This cover closes a servo's gear room, holds the upper end of its shaft and fixes it to the car. Heights run from the case's underside, x from its middle, in mm.
- Body seam 36.7: 29 wide on a 59.5 circle, with a lip 1 high, 0.9 in.
- Car: M3 threads on 64×20, eyelets Ø4.7, washers Ø7, plate at 41.3.
- Gears: Ø24.8 at x 14.4, to 44.3; Ø22.2 at x −1.2, to 48; Ø14 at x −14.7, to 44.3, then Ø6.9 to 48.2.
- Centre-pin bush Ø5.5×3: x −1.2, from 48.4, 200 N; pin to 51.7.
- Outer pin Ø2: x −14.7, to 51.4, 70 N.
- Shaft Ø8, x 14.4: bearing 16×4 from 48.6, 280 N; O-ring 8×1 above; spline from 54.5.
- Stop lug Ø2.8, radius 9.5, 44.3 to 48: stop at ±95° from +x, 310 N.
- Case screws 2.2 from below: (±24, ±11.6), tips 46.9.
- Label 15×26.
- Mud, fuel; 20,000 yearly.

Everything here hangs from one roof, so a single moulding in PA6-GF30 keeps bearing, pins and stops in line. Walls are 1.7 mm, and a 1.2 mm rib ties the three bosses together.

The bearing seat is 15.94 mm, a 0.06 mm press, and its shoulder touches the outer ring only. Above it a 9.65 mm gland squeezes the O-ring by 17% on the 8 mm shaft, and the bearing keeps the ring in.

Two blocks hang from the roof as stops, each with a round seat for the lug. They stand 16.8 mm apart, so the bearing passes between them on its way in.

The ears are 4.4 mm thick and cored underneath. Their 4.8 mm holes take the eyelets and open outward through 3.5 mm slots. The case screws enter 1.8 mm holes by 6.6 mm, point included, and cut their own threads. A shallow recess takes the label.

The model, in build123d:

```python
"""Gear cover."""

import math
from collections import namedtuple
from build123d import *

CASE_L, CASE_W, CORNER_R = 59.5, 29, 2
SEAM = 36.7
TOP = 53
EDGE_R, SEAM_BREAK = 0.3, 0.2
DRAFT = 0.6
WALL = 1.7
FLOOR = 1.5
RIB = 1.2
LAP = 1
LAP_INSET = 0.8
EARS_L, EAR_LOW, EAR_TOP = 72, 41.3, 45.7
MOUNT_X, MOUNT_Y, MOUNT_D, MOUNT_SLOT = 64, 20, 4.8, 3.5
EAR_POCKET_X, EAR_POCKET = 32.7, (3.2, 11.5, 2.4)
SLOPE_X, SLOPE = -16.5, 25
BEVEL_W, BEVEL_H = 3, 4.2
PAD_X, PAD_L, PAD_W, PAD_TOP = -13, 16.6, 27.6, 53.5
LABEL_RIM, LABEL_DEPTH = 0.6, 0.15
DIMPLE_D, DIMPLE_DEPTH, PIP_D, PIP_H = 2.6, 0.7, 1, 0.5
OUTPUT_X, BOSS_D, BOSS_TOP, BOSS_BLEND, SHAFT_MOUTH = 14.4, 17.8, 54.8, 0.5, 9.1
SCREW_X = 24
SCREW_Y = 11.6
SCREW_CLEAR = 2.4
SCREW_PILOT = 1.8
POST_R = 2.2
PILOT_START, PILOT_END = 40.3, 47.6
SCREWS = [(sx * SCREW_X, sy * SCREW_Y) for sx in (-1, 1) for sy in (-1, 1)]
Stage = namedtuple("Stage", "module pinion wheel face backlash")
FIRST, SECOND = Stage(0.3, 12, 70, 2.5, 0.04), Stage(0.5, 11, 43, 2, 0.04)
THIRD, FINAL = Stage(0.5, 11, 43, 3.2, 0.02), Stage(0.6, 12, 40, 6, 0.02)
FIRST_Z = 32.5
THIRD_Z = 44.8
CENTRE_X = OUTPUT_X - FINAL.module * (FINAL.pinion + FINAL.wheel) / 2
OUTER_X = CENTRE_X - SECOND.module * (SECOND.pinion + SECOND.wheel) / 2
LIGHT_PRESS = 0.06
SEAT_PLAY = 0.05
COLLAR, END_FLOAT, LEAD_IN = 0.2, 0.1, 0.3  # a collar at each end of a gear takes its thrust
STUB_L = 2
TRAIN_TOP = THIRD_Z + THIRD.face
CENTRE_PIN_D, CENTRE_PIN_L, OUTER_PIN_D, OUTER_PIN_Z, OUTER_PIN_L = 3, 22, 2, 37.4, 14
BUSH_D, BUSH_L, BUSH_BREAK, BUSH_BOSS_D = 5.5, 3, 0.15, 8.5
PIN_BOSS_D, PIN_HEADROOM = 5.5, 0.3
DECK_BOSS_Z = FIRST_Z + FIRST.face - STUB_L - COLLAR - END_FLOAT
COVER_BOSS_Z = TRAIN_TOP + COLLAR + 2 * END_FLOAT
CENTRE_PIN_Z = DECK_BOSS_Z - BUSH_L
TRAVEL, OVERRUN = 90, 5  # the stops lie OVERRUN beyond the controller's range
STOP_R = 9.5
LUG_D = 2.8
STOP_L, STOP_Y, STOP_Z, STOP_SEAT_D, STOP_CORE_D = 5.2, 8.4, 44.9, 3.1, 1.6  # the upper bearing goes in between the blocks
RELIEF_D = 13.8
RELIEF = 0.2
SHAFT_FLOAT = 0.2  # under the upper bearing, so that the case screws never clamp the balls
BEARING_D = 16
BEARING_W = 4
COVER_SEAT = BEARING_D - LIGHT_PRESS
UPPER_BEARING_Z = COVER_BOSS_Z + SHAFT_FLOAT
GLAND_D = 9.65
GLAND_W = 1.4
LIP_BORE = 8.3
GLAND_Z = UPPER_BEARING_Z + BEARING_W


def level(z):
    return Plane.XY.offset(z)


def case_plan(z, inset=0, post_r=0):
    """The outline of the case at height z, drawn in by inset, less the corner posts."""
    with BuildSketch(level(z)) as plan:
        Circle(CASE_L / 2 - inset)
        Rectangle(2 * CASE_L, CASE_W - 2 * inset, mode=Mode.INTERSECT)
        if post_r:
            with Locations(*SCREWS):
                Circle(post_r, mode=Mode.SUBTRACT)
        fillet([v for v in plan.vertices() if abs(v.Y) > 1], 1 if post_r else CORNER_R - inset)
    return plan.sketch


def drafted(plan, height, end_r=0):
    """A prism that narrows by the draft angle as it leaves its plan; end_r rounds its far edge."""
    with BuildPart() as prism:
        extrude(plan, height)
        draft(prism.faces().filter_by(Plane.XY, reverse=True), Plane(plan.face().center(), z_dir=(0, 0, height)), DRAFT)
        if end_r:
            fillet(edges_at(prism, plan.face().center().Z + height), end_r)
    return prism.part


def discs(z, diameter, *places):
    with BuildSketch(level(z)) as plan:
        with Locations(*(places or [(0, 0)])):
            Circle(diameter / 2)
    return plan.sketch


def half_section(points, x=0):
    """A profile of (radius, height) to revolve about the upright axis at x."""
    with BuildSketch(Plane.XZ.shift_origin((x, 0, 0))) as profile:
        with BuildLine():
            Polyline(*points, close=True)
        make_face()
    return profile.sketch


def upright(x):
    return Axis((x, 0, 0), (0, 0, 1))


def pin_seat(x, diameter, mouth, floor, lead_in=LEAD_IN):
    """A blind hole with a lead-in, into which a gear pin or its bush is pushed."""
    r = diameter / 2
    return half_section([(0, floor), (r, floor), (r, mouth + math.copysign(lead_in, floor - mouth)), (r + lead_in, mouth), (0, mouth)], x)


def edges_at(part, z):
    """The outer edges of the flat face at height z."""
    return part.faces().filter_by(Plane.XY).filter_by_position(Axis.Z, z - 0.01, z + 0.01).sort_by(SortBy.AREA)[-1].outer_wire().edges()


def gear_housing(plan, height, inset):
    """The raised part of the cover: a slope at the motor end and a conical bevel at the shaft end."""
    top, end = TOP - inset, CASE_L / 2
    knee = SLOPE_X + inset * math.tan(math.radians(SLOPE / 2))
    bevel = end - BEVEL_W - inset * math.tan(math.atan2(BEVEL_H, BEVEL_W) / 2)
    with BuildPart() as housing:
        add(drafted(plan, height))
        split(bisect_by=Plane((knee, 0, top), z_dir=Vector(0, 0, 1).rotate(Axis.Y, -SLOPE)), keep=Keep.BOTTOM)
        cone = half_section([(bevel - BEVEL_W, top + BEVEL_H), (bevel + 2 * BEVEL_W, top - 2 * BEVEL_H), (bevel + 2 * BEVEL_W, top + BEVEL_H)])
        revolve(cone.rotate(Axis.Z, -90), Axis.Z, 180, mode=Mode.SUBTRACT)
    return housing.part


roof = TOP - WALL
label_x = PAD_X + PAD_L / 2 - LABEL_RIM
stop = Vector(STOP_R, 0).rotate(Axis.Z, TRAVEL + OVERRUN)
stop_x = OUTPUT_X + stop.X + (STOP_SEAT_D - LUG_D) / 2
with BuildPart() as ears:
    # Four open slots; the undersides are cored
    with BuildSketch(level(EAR_LOW)) as plan:
        Rectangle(EARS_L, CASE_W)
        with GridLocations(MOUNT_X, MOUNT_Y, 2, 2):
            Circle(MOUNT_D / 2, mode=Mode.SUBTRACT)
        with GridLocations(EARS_L, MOUNT_Y, 2, 2):
            Rectangle(EARS_L - MOUNT_X, MOUNT_SLOT, mode=Mode.SUBTRACT)
        fillet([v for v in plan.vertices() if abs(v.X) > MOUNT_X / 2], 0.4)
    extrude(amount=EAR_TOP - EAR_LOW)
    draft(ears.faces().filter_by(Plane.XY, reverse=True), level(EAR_LOW), DRAFT)
    fillet(edges_at(ears, EAR_TOP), SEAM_BREAK)
    with BuildSketch(level(EAR_LOW)):
        with GridLocations(2 * EAR_POCKET_X, 0, 2, 1):
            RectangleRounded(*EAR_POCKET[:2], 0.8)
    extrude(amount=EAR_POCKET[2], taper=3, mode=Mode.SUBTRACT)

with BuildPart() as stops:
    # Two blocks that hang from the roof
    with BuildSketch(level(STOP_Z)):
        with Locations((stop_x - STOP_L / 2, 0)):
            Rectangle(STOP_L, CASE_W - WALL)
            Rectangle(STOP_L, 2 * STOP_Y, mode=Mode.SUBTRACT)
    extrude(amount=roof + 0.5 - STOP_Z, taper=-DRAFT)
    for side in (-1, 1):
        extrude(discs(STOP_Z, STOP_SEAT_D, (stop_x, side * stop.Y)), roof + 0.5 - STOP_Z, taper=DRAFT, mode=Mode.SUBTRACT)

with BuildPart() as cover:
    add(gear_housing(case_plan(EAR_LOW), TOP - EAR_LOW, 0))
    fillet([e for e in cover.edges() if e.bounding_box().min.Z > EAR_TOP], EDGE_R)
    add(drafted(case_plan(EAR_LOW), SEAM - EAR_LOW))
    chamfer(edges_at(cover, SEAM), SEAM_BREAK)
    add(ears.part)

    # Label pad with its recess, the dimple with a pip in it, and the shaft boss
    with BuildSketch(level(EAR_TOP)):
        with Locations((PAD_X, 0)):
            RectangleRounded(PAD_L, PAD_W, 0.4)
    extrude(amount=PAD_TOP - EAR_TOP, taper=DRAFT)
    fillet(edges_at(cover, PAD_TOP), SEAM_BREAK)
    with BuildSketch(level(PAD_TOP)):
        with Locations((PAD_X, 0)):
            Rectangle(PAD_L - 2 * LABEL_RIM, PAD_W - 2 * LABEL_RIM)
    extrude(amount=-LABEL_DEPTH, taper=20, mode=Mode.SUBTRACT)
    extrude(discs(PAD_TOP, DIMPLE_D, (label_x, 0)), -DIMPLE_DEPTH, taper=20, mode=Mode.SUBTRACT)
    extrude(discs(PAD_TOP - DIMPLE_DEPTH, PIP_D, (label_x, 0)), PIP_H, taper=20)
    extrude(discs(TOP, BOSS_D, (OUTPUT_X, 0)), BOSS_TOP - TOP, taper=3)
    fillet(cover.edges().filter_by(GeomType.CIRCLE).filter_by(lambda e: abs(e.radius - BOSS_D / 2) < 0.001), BOSS_BLEND)
    fillet(edges_at(cover, BOSS_TOP), EDGE_R)

    # Gear room, rebate and screw holes
    add(gear_housing(case_plan(SEAM, WALL, POST_R), roof - SEAM, WALL), mode=Mode.SUBTRACT)
    with BuildSketch(level(EAR_TOP)):
        with Locations((PAD_X, 0)):
            RectangleRounded(PAD_L - 2 * WALL, PAD_W - 2 * WALL, 0.8)
    extrude(amount=PAD_TOP - LABEL_DEPTH - WALL - EAR_TOP, taper=DRAFT, mode=Mode.SUBTRACT)
    extrude(case_plan(SEAM, LAP_INSET), LAP, mode=Mode.SUBTRACT)
    for x, y in SCREWS:
        extrude(discs(SEAM + LAP, SCREW_CLEAR + 0.1, (x, y)), PILOT_START - SEAM - LAP, taper=DRAFT, mode=Mode.SUBTRACT)
        extrude(discs(PILOT_START, SCREW_PILOT, (x, y)), PILOT_END - PILOT_START, mode=Mode.SUBTRACT)

    # Bosses for the outer pin, the centre pin's bush and the bearing, with a rib along them
    for x, d in ((OUTER_X, PIN_BOSS_D), (CENTRE_X, BUSH_BOSS_D)):
        extrude(discs(COVER_BOSS_Z, d, (x, 0)), roof + 0.7 - COVER_BOSS_Z, taper=-DRAFT)
    extrude(discs(UPPER_BEARING_Z, BEARING_D + 2 * FLOOR, (OUTPUT_X, 0)), roof + 0.5 - UPPER_BEARING_Z, taper=-DRAFT)
    with BuildSketch(level(UPPER_BEARING_Z + LEAD_IN)):
        with Locations((OUTER_X, 0)):
            Rectangle(OUTPUT_X - OUTER_X, RIB, align=(Align.MIN, Align.CENTER))
    extrude(amount=roof + 0.6 - UPPER_BEARING_Z - LEAD_IN, taper=-DRAFT)
    revolve(pin_seat(OUTER_X, OUTER_PIN_D + SEAT_PLAY, COVER_BOSS_Z, OUTER_PIN_Z + OUTER_PIN_L + PIN_HEADROOM), upright(OUTER_X), mode=Mode.SUBTRACT)
    revolve(pin_seat(CENTRE_X, BUSH_D - LIGHT_PRESS, COVER_BOSS_Z, COVER_BOSS_Z + BUSH_L, BUSH_BREAK), upright(CENTRE_X), mode=Mode.SUBTRACT)
    extrude(discs(COVER_BOSS_Z, CENTRE_PIN_D + 2 * LEAD_IN, (CENTRE_X, 0)), CENTRE_PIN_Z + CENTRE_PIN_L + PIN_HEADROOM - COVER_BOSS_Z, mode=Mode.SUBTRACT)

    # Stop blocks, cored
    add(stops.part)
    for side in (-1, 1):
        core = (stop_x - 0.6 * STOP_L, side * (CASE_W / 2 - WALL - STOP_CORE_D))
        extrude(discs(STOP_Z, STOP_CORE_D, core), 3 * STOP_CORE_D, taper=DRAFT, mode=Mode.SUBTRACT)

    # Bearing seat, whose shoulder touches the outer ring only, and the gland with its lip
    r, relief, gland, lip, mouth = COVER_SEAT / 2, RELIEF_D / 2, GLAND_D / 2, LIP_BORE / 2, SHAFT_MOUTH / 2
    seat = [(0, UPPER_BEARING_Z), (r + LEAD_IN, UPPER_BEARING_Z), (r, UPPER_BEARING_Z + LEAD_IN), (r, GLAND_Z), (relief, GLAND_Z),
            (relief, GLAND_Z + RELIEF), (gland + RELIEF, GLAND_Z + RELIEF), (gland, GLAND_Z + 2 * RELIEF), (gland, GLAND_Z + GLAND_W),
            (lip, GLAND_Z + GLAND_W), (lip, BOSS_TOP - mouth + lip), (mouth, BOSS_TOP), (0, BOSS_TOP)]
    revolve(half_section(seat, OUTPUT_X), upright(OUTPUT_X), mode=Mode.SUBTRACT)

result = cover.part
```
